- Job: hold 80 microtubes upright on a bench or freezer shelf; 100,000 a year.
- Datum: rack centre, on the bench. Tube axes are vertical at x = ±6.55 to ±98.25 and y = 0, ±13.1, ±26.2 mm, in 13.1 mm steps.
- Tubes: body 10.0 to 10.8 mm, rim 13 mm, at least 39 mm long. The 1.5 mL type tapers over 18 mm to a 3.6 mm tip; the 2.0 mL type has a hemispherical end. Snap caps measure 18 mm across lip and hinge, which are turned 45 degrees to the rows to clear their neighbours.
- Tubes drop in freely, stand 10 mm proud and lean under 5 degrees.
- Loads: 50 N down on any tube; 20 N up at either end, where gloved fingers lift.
- Room: 250 x 75 mm.
- Empty mass: under 150 g.
- Writing space: 40 x 6 mm, clear of the bench.
- Environment: -80 C loaded, 121 C steam empty; ethanol, bleach.
- Tooling: no slides; moulded walls 0.7 to 4.5 mm.

Steam, bleach and a slide-free tool point to one polypropylene injection moulding, though it will be brittle at -80 C.

Each well is 26 mm deep, so a 39 mm tapered tube stands 13 mm proud; a round-ended one rests on the cone, about 1.5 mm higher. The bore widens from 11.0 to 11.4 mm, which frees the mould pin and lets a 10.8 mm body drop in. A 90 degree cone seats round ends and guides tapered tips into a 4.2 mm pocket, which stops them sliding sideways.

Solid plastic between four wells would exceed 7 mm. Blind cores and a 5 mm hollow from below thin it and bring the mass to 132 g. Conical cups under 72 wells carry cap force to the bench.

Tabs 3 mm thick, with their undersides 12.5 mm up, let fingertips in without an undercut; thick gloves must be tried.

The writing strip is underneath, raised 0.8 mm, with the gate at its middle. Its bar reaches 5.8 mm thick, 1.3 mm over the limit, so sink there must be checked. Before it is made, the bar must narrow from 7 to 4.2 mm, which thins it to about 4.3 mm, with the 0.8 mm recess left 7 mm wide; the gate drill then drops to 4 mm and the writing moves to a long wall.

The model, in build123d:

```python
"""Rack."""

from math import radians, tan
from build123d import *

LENGTH, WIDTH, HEIGHT = 225, 67, 28
DECK_LENGTH = 210.5
FOOT_LENGTH = 210  # the ends step in under the tabs
SIDE_DRAFT, END_DRAFT = 1, 0.5
STEP_DRAFT = 3  # end walls above the tabs, where the mould shuts steel on steel
BASE_RADIUS = 1.5
TAB_THICKNESS, TAB_RADIUS, ROOT_RADIUS = 3, 3, 1
TAB_TOP = (HEIGHT + TAB_THICKNESS) / 2
TAB_UNDER = TAB_TOP - TAB_THICKNESS
COLUMNS, ROWS, PITCH = 16, 5, 13.1
BORE, BORE_DRAFT = 11, 0.5  # at the foot of the bore
LEAD_IN = 0.5  # radius round the mouth
FLOOR = 2
POCKET_FLAT, POCKET_MOUTH, POCKET_DEPTH = 4.2, 4.8, 1.7  # holds the tip of a 1.5 mL tube
SEAT_SLOPE = 45  # cone that steers the tip into the pocket and seats a 2.0 mL tube
POCKET_RADIUS = 0.3  # round the pocket's floor
RIM_WALL, RIM_RADIUS, HOLLOW, CORE_DRAFT = 2, 1, 5, 1  # the base is hollow inside a standing rim
CUP_FOOT, CUP_TOP = 5.5, 12  # cone round each seat; 72 stand on the bench, eight end at the writing field
CORE_HOLE = 5.5  # cores out the plastic between four wells
EDGE_CORE, EDGE_CORE_RADIUS = 2.6, 0.8  # three-cornered, between two wells and a wall
EDGE_CORE_OUT = 4.3  # from the line of the outer wells
DECK_WALL, CORE_CHAMFER = 2, 0.5  # at the ends of the core holes
FIELD_SPAN, FIELD_WIDTH = 7 * PITCH, 7  # writing field, on a bar that leads the melt from the gate
FIELD_DEPTH = 0.8  # keeps the ink and the gate off the bench
GATE_DIMPLE, DRILL_POINT = 4.5, 118  # left where the sprue is drilled off
UPRIGHT = (Align.CENTER, Align.CENTER, Align.MIN)


def lean(height, angle):
    return height * tan(radians(angle))


def make_well():
    """The room in one well: tip pocket, seat and drafted bore."""
    pocket_top = FLOOR + POCKET_DEPTH
    seat_top = pocket_top + lean((BORE - POCKET_MOUTH) / 2, SEAT_SLOPE)
    with BuildPart() as well:
        with BuildSketch(Plane.XZ) as section:
            Polygon((0, FLOOR), (POCKET_FLAT / 2, FLOOR), (POCKET_MOUTH / 2, pocket_top), (BORE / 2, seat_top),
                    (BORE / 2 + lean(HEIGHT - seat_top, BORE_DRAFT), HEIGHT), (0, HEIGHT), align=None)
            fillet(section.vertices().group_by(Axis.Y)[0].sort_by(Axis.X)[-1], POCKET_RADIUS)
        revolve(axis=Axis.Z)
    return well.part


def make_core_hole():
    depth = HEIGHT - DECK_WALL
    with BuildPart() as hole:
        Cone(CORE_HOLE / 2, CORE_HOLE / 2 - lean(depth, CORE_DRAFT), depth, align=UPRIGHT)
        chamfer(hole.edges().sort_by(Axis.Z)[-1], CORE_CHAMFER)
    return hole.part


def make_edge_core():
    """Its flat side faces the wall, toward +x, and its draft follows the bores."""
    with BuildPart() as core:
        with BuildSketch() as section:
            RegularPolygon(EDGE_CORE / 2, 3, major_radius=False, rotation=180)
            fillet(section.vertices(), EDGE_CORE_RADIUS)
        extrude(amount=HEIGHT - DECK_WALL)
        draft(core.faces().sort_by(Axis.Z)[1:-1], Plane.XY, BORE_DRAFT)
        chamfer(core.edges().group_by(Axis.Z)[-1], CORE_CHAMFER)
    return core.part


def make_block():
    """The outside of the rack, with its two tabs."""
    with BuildPart() as block:
        with BuildSketch(Plane.XZ) as side:
            Polygon((0, 0), (FOOT_LENGTH / 2 - lean(TAB_UNDER, END_DRAFT), 0), (FOOT_LENGTH / 2, TAB_UNDER),
                    (LENGTH / 2 - lean(TAB_THICKNESS, SIDE_DRAFT), TAB_UNDER), (LENGTH / 2, TAB_TOP),
                    (DECK_LENGTH / 2 + lean(HEIGHT - TAB_TOP, STEP_DRAFT), TAB_TOP),
                    (DECK_LENGTH / 2, HEIGHT), (0, HEIGHT), align=None)
            tab_roots = [v for v in side.vertices() if 0 < v.Y < HEIGHT and v.X < LENGTH / 2 - TAB_RADIUS]
            fillet(tab_roots, ROOT_RADIUS)
            mirror(about=Plane.YZ)
        extrude(amount=WIDTH, both=True)

        # The long walls lean in from deck to base
        with BuildSketch(Plane.YZ):
            base = WIDTH / 2 - lean(HEIGHT, SIDE_DRAFT)
            Polygon((-base, 0), (base, 0), (WIDTH / 2, HEIGHT), (-WIDTH / 2, HEIGHT), align=None)
        extrude(amount=LENGTH, both=True, mode=Mode.INTERSECT)

        tab_corners = [e for e in block.edges() if abs(e.center().X) > LENGTH / 2 - 1 and e.length < WIDTH / 2]
        fillet(tab_corners, TAB_RADIUS)
        fillet(block.edges().group_by(Axis.Z)[0], BASE_RADIUS)
    return block.part


block, well, core_hole, edge_core = make_block(), make_well(), make_core_hole(), make_edge_core()
with BuildPart() as rack:
    add(block)

    # Hollow base, with a cup under each well
    with BuildSketch():
        RectangleRounded(FOOT_LENGTH - 2 * RIM_WALL, WIDTH - 2 * (lean(HEIGHT, SIDE_DRAFT) + RIM_WALL), RIM_RADIUS)
    extrude(amount=HOLLOW, taper=CORE_DRAFT, mode=Mode.SUBTRACT)
    with GridLocations(PITCH, PITCH, COLUMNS, ROWS):
        Cone(CUP_FOOT / 2, CUP_TOP / 2, HOLLOW, align=UPRIGHT)

    # Writing field along the middle row, with the gate's dimple
    with BuildSketch(Plane.XY.offset(FIELD_DEPTH)) as field:
        SlotCenterToCenter(FIELD_SPAN, FIELD_WIDTH)
    extrude(amount=HOLLOW - FIELD_DEPTH, taper=-CORE_DRAFT)
    extrude(field.sketch, amount=-FIELD_DEPTH, mode=Mode.SUBTRACT)
    with Locations((0, 0, FIELD_DEPTH)):
        Cone(GATE_DIMPLE / 2, 0, lean(GATE_DIMPLE / 2, 90 - DRILL_POINT / 2), align=UPRIGHT, mode=Mode.SUBTRACT)

    # Core holes, between the wells and along the four walls
    with GridLocations(PITCH, PITCH, COLUMNS - 1, ROWS - 1):
        add(core_hole, mode=Mode.SUBTRACT)
    for across, along, angle in ((ROWS, COLUMNS, 90), (COLUMNS, ROWS, 0)):
        with PolarLocations((across - 1) * PITCH / 2 + EDGE_CORE_OUT, 2, angle), GridLocations(0, PITCH, 1, along - 1):
            add(edge_core, mode=Mode.SUBTRACT)

    with GridLocations(PITCH, PITCH, COLUMNS, ROWS):
        add(well, mode=Mode.SUBTRACT)
    fillet(rack.edges().filter_by(GeomType.CIRCLE).group_by(Axis.Z)[-1], LEAD_IN)

result = rack.part
```
